Each toy has two of these end contacts for its AA cells, so we need 200,000 a year. Heights are from the cell's axis, depths from the back of the slot that holds the contact.

The slot, in an ABS moulding, is 12.1 mm wide and 0.45 mm deep. It runs from -7.7, where it is open, up to 7.5. Above that a passage of 3.8 by 1.0 mm leads out through the roof, which ends at 9.0. A 28 AWG wire is soldered on there.

In front of the slot stand lips, up to a depth of 1.75 mm, with a 9 mm opening between them. A cell's plus pole, at least 1 mm high, comes through. The flat end of a reversed cell rests on the lips and must not make contact.

In one of the two places a coil spring, 4.0 mm inside, is soldered to the contact for a minus end. Cells press with 4 N. Current is 0.3 A, or 0.85 A with the motor stalled.

One pattern should serve both ends, so the same embossed button meets a plus pole in one place and centres a spring in the other. It is 0.9 mm high, and its base is 4.0 mm across, which fits inside the spring. With the 0.4 mm plate it reaches a depth of 1.3 mm. A pole 1 mm high meets it easily, and a reversed cell's flat end stays 0.45 mm away.

The plate is mild steel, nickel-plated to resist rust and take solder. At this number it is stamped from strip. It measures 12 by 14.8 mm and needs no spring of its own, as the lips and the slot hold it flat.

It is pushed in from the open end. A barb on each edge stands out 0.3 mm, so the plate is 12.6 mm wide there and bites into the 12.1 mm slot. A tag 3.2 mm wide passes through the roof and stands 3.4 mm above it, with a 1.5 mm hole for the wire.

The part in CadQuery (millimetres):

```python
"""Terminal contact."""

import cadquery as cq

SIDES = (1, -1)  # right, left
CONTACT_T, CONTACT_H, CONTACT_W, BUTTON_D, BUTTON_H, TAG_W, TAG_L = 0.4, 14.8, 12, 2.2, 0.9, 3.2, 5
CONTACT_R, TAG_HOLE, TAG_HOLE_Y = 1, 1.5, CONTACT_H / 2 + TAG_L - 1.6
BARB = [(0, 2.5), (0.3, 2.8), (0.3, 3.4), (0, 5.5)]  # on both edges of a contact: out and along


def contact(width, buttons):
    """A plate whose back lies on z = 0, with its buttons embossed."""
    flare = 2 * BUTTON_H
    plate = cq.Workplane("XY").rect(width, CONTACT_H).extrude(CONTACT_T).edges("|Z").fillet(CONTACT_R)
    for s in SIDES:
        barb = [(s * (width / 2 + out), y) for out, y in BARB]
        plate = plate.union(cq.Workplane("XY").polyline(barb).close().extrude(CONTACT_T))
    button = cq.Workplane(obj=cq.Solid.makeCone((BUTTON_D + flare) / 2, BUTTON_D / 2, BUTTON_H))
    for x in buttons:
        plate = plate.union(button.translate((x, 0, CONTACT_T)))
    for x in buttons:
        plate = plate.cut(button.translate((x, 0, 0)))
    return plate


# solder tag
tag = (
    cq.Workplane("XY")
    .moveTo(0, CONTACT_H / 2 + TAG_L / 2 - 1)
    .rect(TAG_W, TAG_L + 2)
    .extrude(CONTACT_T)
    .edges("|Z")
    .fillet(CONTACT_R)
    .faces(">Z")
    .workplane(origin=(0, TAG_HOLE_Y, 0))
    .hole(TAG_HOLE)
)

terminal = (
    contact(CONTACT_W, [0])
    .union(tag)
    .edges("|Z")
    .edges(cq.selectors.BoxSelector((-TAG_W, CONTACT_H / 2 - 0.01, -1), (TAG_W, CONTACT_H / 2 + 0.01, 1)))
    .fillet(CONTACT_T)
)

result = terminal
```
